On a hand-held screwdriver a small air cylinder moves the nose up and down along the bit. This piece ties the cylinder's rod to the nose.

The two axes are parallel, 27 mm apart. The nose ends in a round neck, 10.97 mm across, with a flat on its front and a 12.6 mm shoulder that bears on the underside of your part. The neck's length will follow yours. The rod is 5 mm, threaded M5, and gets an M5 lock nut, 6.2 mm high, on both sides of your part.

At the top of the stroke the cylinder's end comes down to 18.5 mm above the underside of your part, and a buffer spring with a solid height of 3.5 mm has to fit between it and the upper nut.

The cylinder pushes with 47 N and pulls with 35 N. The tool is held all day, so keep it light. 400 a year.

The push acts 27 mm off the nose: 47 N x 27 mm = 1.27 N m, which tries to tilt the plate on the neck. A long seat resists that best, so the plate is 13 mm thick round the neck.

It can't be so thick at the rod. There 13 + 6.2 mm would already exceed the 18.5 mm available. The plate steps down to 8 mm, which leaves 4.3 mm for a spring that needs 3.5 mm.

Stress is highest beside the 11 mm neck bore, where 3 mm of width remains on each side: about 8 MPa. Aluminium is ample, and light.

The rod passes a 5.5 mm hole, so its nuts can settle without forcing the axes. An M3 set screw from the front presses on the neck's flat and holds the nose at its angle. Both bores are milled in one set-up, which keeps them parallel. The corners have a 4 mm radius, and the plate is anodised.

CAD program (FreeCAD, mm):

```python
"""Link plate."""

import FreeCAD as App
import Part
from FreeCAD import Vector

CLEAR = {3: 3.4, 4: 4.5, 5: 5.5}
OFFSET = 27
NOSE_ROD_D = 5
LINK_X = (-10, 41)
LINK_HALF = 8.5
LINK_STEP = 17
LINK_THICK = 13
LINK_THIN = 8
NOSE_NECK_D = 11
NECK_SCREW_X = 2
NY = Vector(0, -1, 0)
PZ = Vector(0, 0, 1)


def block(x, y, z):
    """A box between two values on each axis."""
    return Part.makeBox(abs(x[1] - x[0]), abs(y[1] - y[0]), abs(z[1] - z[0]),
                        Vector(min(x), min(y), min(z)))


def boss(point, way, d, length):
    return Part.makeCylinder(d / 2, length, Vector(*point), way)


plate = block(LINK_X, (-LINK_HALF, LINK_HALF), (0, LINK_THICK))
corners = [e for e in plate.Edges if abs(e.CenterOfMass.z - LINK_THICK / 2) < 1e-6]
plate = plate.makeFillet(4, corners)
plate = plate.cut(block((LINK_STEP, LINK_X[1]), (-LINK_HALF, LINK_HALF), (LINK_THIN, LINK_THICK)))
plate = plate.cut(boss((0, 0, 0), PZ, NOSE_NECK_D, LINK_THICK))
plate = plate.cut(boss((OFFSET, 0, 0), PZ, CLEAR[NOSE_ROD_D], LINK_THICK))
plate = plate.cut(boss((NECK_SCREW_X, 0, LINK_THICK / 2), NY, 3, LINK_HALF))

result = plate.removeSplitter()
Part.show(result)
```
